Forty a year are needed of the part that joins a track sprocket to its drive shaft. From the shaft's 50 mm shoulder, a 35 mm seat runs 79 mm and ends in an M12 thread for a 52 mm clamping cap. Its key is 10 mm wide and 50 mm long, centred 40 mm from the shoulder and 3 mm proud. The sprocket is a stack of three discs bored about 55 mm, from 12 to 80 mm beyond the shoulder, with four M10 screws on an 88 mm circle entering from the outer end. A fixed bearing housing ends 6 mm behind the shoulder. Peak torque is 250 N m, and the track pulls sideways with 3.2 kN at the stack's middle. Mud and water reach it.

Torque comes in at a key and leaves through a clamped stack, so the form is a sleeve with a flange at its inner end. It is turned from mild steel, broached and zinc plated.

The flange is 108 mm across and 12 mm thick. It backs the stack and holds the four M10 threads, which get 1.2 diameters of engagement. The sleeve is 54.95 mm over its length, so all three discs slide on over one surface.

At 250 N m the key pushes with 250 / 0.0175 = 14.3 kN. Over 3 mm of height and the 40 mm straight part of its length, that is 119 MPa, which mild steel bears. At least 6 mm of wall remains over the keyway.

The hub is 80 mm long, 1 mm more than the seat, so the end cap clamps the hub against the shoulder and not the shaft's own end.

The part in build123d (millimetres):

```python
"""Sprocket hub."""

import math
from build123d import *

HUB_L = 80
HUB_FLANGE_T = 12
HUB_D = 55
HUB_PCD = 88
DRIVE_KEYS = {"hub": (10, 8, 50, 5, 147), "reducer": (8, 7, 50, 4, -52)}  # DIN 6885: width, height, length, depth, middle (from the hull's side, 107 behind the shoulder; not used here)


def polar(d, count, start=45):
    return [(d / 2 * math.cos(math.radians(a)), d / 2 * math.sin(math.radians(a))) for a in (start + 360 * k / count for k in range(count))]


def outline(*points):
    """A face through corners (x, y), (x, y, radius) or (x, y, -chamfer)."""
    spans = []
    for before, here, after in zip(points[-1:] + points[:-1], points, points[1:] + points[:1]):
        p, size = Vector(here[:2]), here[2] if len(here) > 2 else 0
        u, v = (Vector(before[:2]) - p).normalized(), (Vector(after[:2]) - p).normalized()
        half = math.radians(u.get_angle(v)) / 2
        back = size / math.tan(half) if size > 0 else -size
        crown = p + (u + v).normalized() * (size / math.sin(half) - size) if size > 0 else None
        spans.append((p + u * back, crown, p + v * back))
    edges = []
    for (start, crown, end), following in zip(spans, spans[1:] + spans[:1]):
        if (end - start).length > 1e-6:
            edges.append(Edge.make_line(start, end) if crown is None else Edge.make_three_point_arc(start, crown, end))
        if (following[0] - end).length > 1e-6:
            edges.append(Edge.make_line(end, following[0]))
    face = Face(Wire(edges))
    return face if face.normal_at().Z > 0 else Face(Wire([e.reversed() for e in edges[::-1]]))


def half_section(*points):
    """Half section through (diameter, z) or (diameter, z, -chamfer)."""
    return Plane.XZ * outline(*[(p[0] / 2, *p[1:]) for p in points])


def keyway(key, d, z0, z1):
    """The broach's room for that key in a hub."""
    w, h, _, depth = key[:4]
    return Solid.make_box(d / 2 + h - depth + 0.3, w, z1 - z0, Plane((0, -w / 2, z0)))


with BuildPart() as hub:
    revolve(half_section((35, 0, -1), (108, 0, -0.5), (108, HUB_FLANGE_T, -0.5), (HUB_D - 0.05, HUB_FLANGE_T), (HUB_D - 0.05, HUB_L, -1), (35, HUB_L, -0.5)), Axis.Z)
    add(keyway(DRIVE_KEYS["hub"], 35, 0, HUB_L), mode=Mode.SUBTRACT)
    with Locations(*polar(HUB_PCD, 4)):
        Hole(5)  # M10

result = hub.part
```
